A vertical lead screw that lifts a rope guide is turned from below by a 30-tooth pinion, module 1.5 with 20° pressure angle, whose axis is 52.5 mm away. The wheel for the screw's end is wanted, 50 a year. Heights count down from the face of the screw's lowest bearing, whose inner ring is about 20 mm outside. The shaft below it is 12 mm thick and plain for 16.5 mm, with a 4 × 4 × 10 mm parallel key centred 9 mm down, and ends in an M12 × 1.25 nut that must clamp wheel and bearings together. For the first 12 mm the shaft runs inside a 28 mm hole in a plate; the pinion's teeth lie 13 to 19 mm down. Torque is 0.93 N·m, and 1.4 at peaks, in both directions and in damp air.

Centre distance and module leave 40 teeth. The teeth have to run below the plate while the clamping force has to reach the bearing above it, so the wheel has a hub 13 mm long. It is 20 mm across, which matches the inner ring and clears the 28 mm hole by 4 mm all round. The teeth then start 1 mm below the plate and are 6 mm wide.

Hub and teeth together are 19 mm long, 2.5 mm more than the plain seat, so the nut draws everything up against the bearing. The key carries the torque: 0.93 / 0.006 = 155 N, about 17 MPa on its side. The keyway runs right through, so it can be broached, and leaves 2.2 mm of hub over it. C45 is turned, hobbed and broached, then zinc plated against the damp.

CAD program (CadQuery, mm):

```python
"""Lift gear. z = 0 is the teeth's lower face, where the nut bears; the hub points up and ends at z = 19, on the bearing's face."""

import math
import cadquery as cq


def polar(radius, angle):
    return radius * math.cos(math.radians(angle)), radius * math.sin(math.radians(angle))


LEAD_IN = 0.4
MODULE, PRESSURE_ANGLE, BACKLASH = 1.5, 20, 0.15
LIFT_GEAR_TEETH = 40
GEAR_FACE = 6


def tip_radius(teeth):
    return MODULE * (teeth + 2) / 2


PARALLEL_KEY_B = 4  # width
GEAR_SEAT_D = 12
LIFT_HUB_D = 20
LIFT_HUB_L = 13
KEYWAY_TO = 7.8


def gear_outline(teeth):
    """Involute teeth with one on +x; each flank is the arc through three points of the involute."""
    pitch, tip = MODULE * teeth / 2, tip_radius(teeth)
    base, root = pitch * math.cos(math.radians(PRESSURE_ANGLE)), pitch - 1.25 * MODULE
    foot = max(base, root)

    def half_angle(radius):
        involute = lambda r: math.tan(math.acos(base / r)) - math.acos(base / r)
        return math.degrees((math.pi * MODULE / 2 - BACKLASH) / (2 * pitch) + involute(pitch) - involute(radius))

    step, heel, crest = 360 / teeth, half_angle(foot), half_angle(tip)
    middle = (foot + tip) / 2
    flank = half_angle(middle)
    outline = cq.Workplane("XY").moveTo(*polar(root, -heel))
    for k in range(teeth):
        a = k * step
        if foot > root:
            outline = outline.lineTo(*polar(foot, a - heel))
        outline = (
            outline.threePointArc(polar(middle, a - flank), polar(tip, a - crest))
            .threePointArc(polar(tip, a), polar(tip, a + crest))
            .threePointArc(polar(middle, a + flank), polar(foot, a + heel))
        )
        if foot > root:
            outline = outline.lineTo(*polar(root, a + heel))
        outline = outline.threePointArc(polar(root, a + step / 2), polar(root, a + step - heel))
    return outline.close()


teeth = LIFT_GEAR_TEETH
bore = GEAR_SEAT_D
hub_d = LIFT_HUB_D
hub_l = LIFT_HUB_L

gear = (
    gear_outline(teeth)
    .extrude(GEAR_FACE)
    .faces(">Z")
    .workplane(origin=(0, 0, 0))
    .circle(hub_d / 2)
    .extrude(hub_l)
    .faces(">Z")
    .edges()
    .chamfer(LEAD_IN)
)
for end in (">Z", "<Z"):
    gear = gear.faces(end).workplane(origin=(0, 0, 0)).cskHole(bore, bore + 2 * LEAD_IN, 90)

keyway = cq.Workplane("XY").box(KEYWAY_TO, PARALLEL_KEY_B, GEAR_FACE + hub_l, centered=(False, True, False))

result = gear.cut(keyway)
```
